- Turns a belt slide's drive pulley from a motor coupling.
- Positions in mm from the pulley's middle, positive toward the motor.
- Pulley: bore 24, from -23 to +23, keyway for an 8 x 7 key. It must not shift or work loose when the drive reverses.
- Two ball bearings: bore 20, 12 wide, outer faces at ±44. Their inner rings turn with the shaft and locate it both ways.
- Coupling: bore 19 with a 6 x 6 key, gripping at least 28 mm outside +48.
- A hex key passes across the axis at +83, so the shaft must end before that.
- The pulley already sits between the bearing seats when the shaft goes in, tail first, from the motor side.
- 30 N m peak, reversing; belt pull up to 3.3 kN, midway between the bearings.
- Indoors, 411 rpm.
- 600 a year.

Reversing torque would hammer a loose key, so the 24 mm seat is ground to 24.04 and the pulley is pressed on, up to a 27 mm collar. The key backs up the press fit. It starts on a 23.9 mm pilot, so it finds the keyway before the seat begins to grip.

The 20 mm journals are ground 0.01 mm over size, because their rings turn under the load. Each bearing stops on a shoulder inside and a circlip outside, in a groove 1.3 wide.

Belt pull bends the shaft most at the pulley: 3,280 x 76 / 4 = 62 N m, about 57 MPa with the keyway cut away. At the input keyway 30 N m gives about 25 MPa of shear. Both are moderate for C45, which also turns and grinds well.

The 19 mm end runs from 48 to 82 mm. That gives the coupling 34 mm and stays clear of the hex key.

The part in build123d (millimetres):

```python
"""Drive shaft."""

from build123d import *

LEAD_IN = 0.3
BOX_W = 88
DRIVE_BEARING = (20, 42, 12, 27, 6.35)  # 6004, shielded: C 9.4 kN at 1100 N lasts 110,000 km
SHAFT_CLIP = (19, 1.3, 1.2, 4, 2.6, 2, 3.6)  # DIN 471 20 x 1.2
JOURNAL_FIT = 0.01
DRIVE_BEARING_X = BOX_W / 2 - DRIVE_BEARING[2]  # the bearings' inner faces, which stop on the shaft's shoulders
PULLEY_FACE = 42
FLANGE_T = 1.5
LIP_T = 0.5
PULLEY_L = PULLEY_FACE + 2 * (FLANGE_T + LIP_T)
SHAFT_OUT, SHAFT_TAIL, SHAFT_CHAMFER = 38, 4, 1
INPUT_D, END_PLAY = 19, 0.02  # 19 h7, for the coupling of a 750 W servo or its reducer
SEAT_D, SEAT_FIT, COLLAR_D = 24, 0.04, 27  # H7/s6: the pulley is pressed up to the collar, and its grip alone carries twice the peak torque
PILOT_D = 23.9  # leads the seat into the pulley, and is the blind-side bearing's shoulder
PULLEY_KEY, INPUT_KEY = (8, 7, 50), (6, 6, 25)  # DIN 6885 A: width, height, length
KEY_SHAFT = {8: 4, 6: 3.5}
KEY_FIT = 0.02  # P9 in the shaft
PULLEY_KEY_X, INPUT_KEY_X = -5, 65  # the pulley's key enters the hub before the seat grips


def turned(profile):
    """A solid of revolution about z from (radius, z) corners."""
    with BuildPart() as piece:
        with BuildSketch(Plane.XZ):
            Polygon(*profile, align=None)
        revolve(axis=Axis.Z)
    return piece.part


def shaft_profile(stock=0):
    """(radius, z) from the tail to the input end, z = 0 in the pulley's middle; stock is left for grinding."""
    journal, seat, end = (DRIVE_BEARING[0] + JOURNAL_FIT) / 2 + stock, (SEAT_D + SEAT_FIT) / 2 + stock, (INPUT_D - END_PLAY) / 2 + stock
    wall, inner, groove, slot = BOX_W / 2, DRIVE_BEARING_X, SHAFT_CLIP[0] / 2, SHAFT_CLIP[1]
    tail, tip, c = -wall - SHAFT_TAIL, wall + SHAFT_OUT, SHAFT_CHAMFER
    return [(journal - c, tail), (journal, tail + c), (journal, -wall - slot), (groove, -wall - slot), (groove, -wall), (journal, -wall), (journal, -inner),
            (PILOT_D / 2 - LEAD_IN, -inner), (PILOT_D / 2, -inner + LEAD_IN), (PILOT_D / 2, -PULLEY_L / 2 - c), (seat, -PULLEY_L / 2),
            (seat, PULLEY_L / 2), (COLLAR_D / 2, PULLEY_L / 2), (COLLAR_D / 2, inner), (journal, inner), (journal, wall),
            (groove, wall), (groove, wall + slot), (journal, wall + slot), (journal, -tail - c), (end, -tail), (end, tip - c), (end - c, tip)]


KEYWAYS = [(middle, length, width - KEY_FIT, d / 2 - KEY_SHAFT[width], d / 2)  # middle, length, width, floor, top
           for middle, d, (width, _, length) in ((PULLEY_KEY_X, SEAT_D, PULLEY_KEY), (INPUT_KEY_X, INPUT_D, INPUT_KEY))]

profile = shaft_profile()
with BuildPart() as shaft:
    add(turned([(0, profile[0][1]), *profile, (0, profile[-1][1])]))
    for middle, length, width, floor, _ in KEYWAYS:
        with BuildSketch(Plane.YZ.offset(floor)):
            with Locations((0, middle)):
                SlotOverall(length, width, rotation=90)
        extrude(amount=width, mode=Mode.SUBTRACT)

result = shaft.part
```
